A drive wheel's screws sit in a round pocket of its hub and must be shut off from floor dust, yet stay within reach of someone changing the wheel with hand tools. The pocket is 62.5 mm wide and 9 mm deep down to a ledge, where it narrows to 60.6 mm. Four notches, 6 mm wide and 4 mm deep from the outer face, are cut into its rim at quarter turns. The cover should end level with the pocket's mouth and hold without screws at 240 rpm. Two per robot make 1,000 a year.

As the wheel turns, nothing pulls on the cover but its own slight imbalance, which friction can hold. I choose an O-ring of 2 mm cord in a groove of 59 mm diameter. In the 62.5 mm pocket it has 1.75 mm of room, an eighth less than the cord, which grips and seals at once.

The cap is a 9 mm disc of 6061, turned to 62.35 mm so that it slides in by hand and rests on the ledge. The ring's groove is 2.8 mm wide and starts 1.2 mm from the inner face. A second groove, 2 mm wide, begins 1.5 mm under the outer face. The hub's notches reach past it, so a screwdriver blade finds an edge to pry on at any turn of the cap. All of it is lathe work from bar, and needs no tool of its own.

Without a vent, trapped air would push the cap back out. Over the last 2.4 mm, once the ring is past the notches, the cap squeezes 7 cm³ of air into the 38 cm³ behind it. That makes 0.2 bar, or about 60 N, where the greased ring holds only some 24 N (0.6 N/mm round 196 mm, at a friction of 0.2). So the cap has a 3 mm hole through its middle, with a self-adhesive vent membrane over it on the inner face, which passes air but no dust. I ask for one that lets 30 ml a minute through this hole at 70 mbar. The push then falls below the ring's grip in about 5 s, so whoever fits the cap holds it down for ten.

The model, in build123d:

```python
"""Hub cap."""

from build123d import *

CAP_D = 62.5
CAP_T = 9
CAP_RING_D = 59
CAP_GROOVE_W = 2.8
CAP_PLAY = 0.15
CAP_VENT_D = 3


def chamfered(steps):
    """Points (radius, z) of a turned outline from steps (diameter, z) or (diameter, z, chamfer)."""
    corners, points = [Vector(s[0] / 2, s[1]) for s in steps], []
    for k, (step, corner) in enumerate(zip(steps, corners)):
        if len(step) > 2:
            points += [corner + (other - corner).normalized() * step[2] for other in (corners[k - 1], corners[(k + 1) % len(steps)])]
        else:
            points.append(corner)
    return [(p.X, p.Y) for p in points]


def section(steps):
    """Half section of a round piece, ready to revolve about z."""
    with BuildSketch(Plane.XZ) as half:
        Polygon(*chamfered(steps), align=None)
    return half.sketch


def groove(d, start, end):
    return section([(d, start), (d + 12, start), (d + 12, end), (d, end)])


CAP_STEPS = [(0, 0), (CAP_D - CAP_PLAY, 0, 0.3), (CAP_D - CAP_PLAY, CAP_T, 0.3), (0, CAP_T)]
CAP_GROOVE, PRY_GROOVE = (CAP_RING_D, 1.2, 1.2 + CAP_GROOVE_W), (CAP_RING_D, CAP_T - 3.5, CAP_T - 1.5)

with BuildPart() as cap:
    revolve(section(CAP_STEPS), Axis.Z)
    for cut in (CAP_GROOVE, PRY_GROOVE):
        revolve(groove(*cut), Axis.Z, mode=Mode.SUBTRACT)
    Hole(CAP_VENT_D / 2)  # a vent membrane covers it on the inner face, z = 0

result = cap.part
```
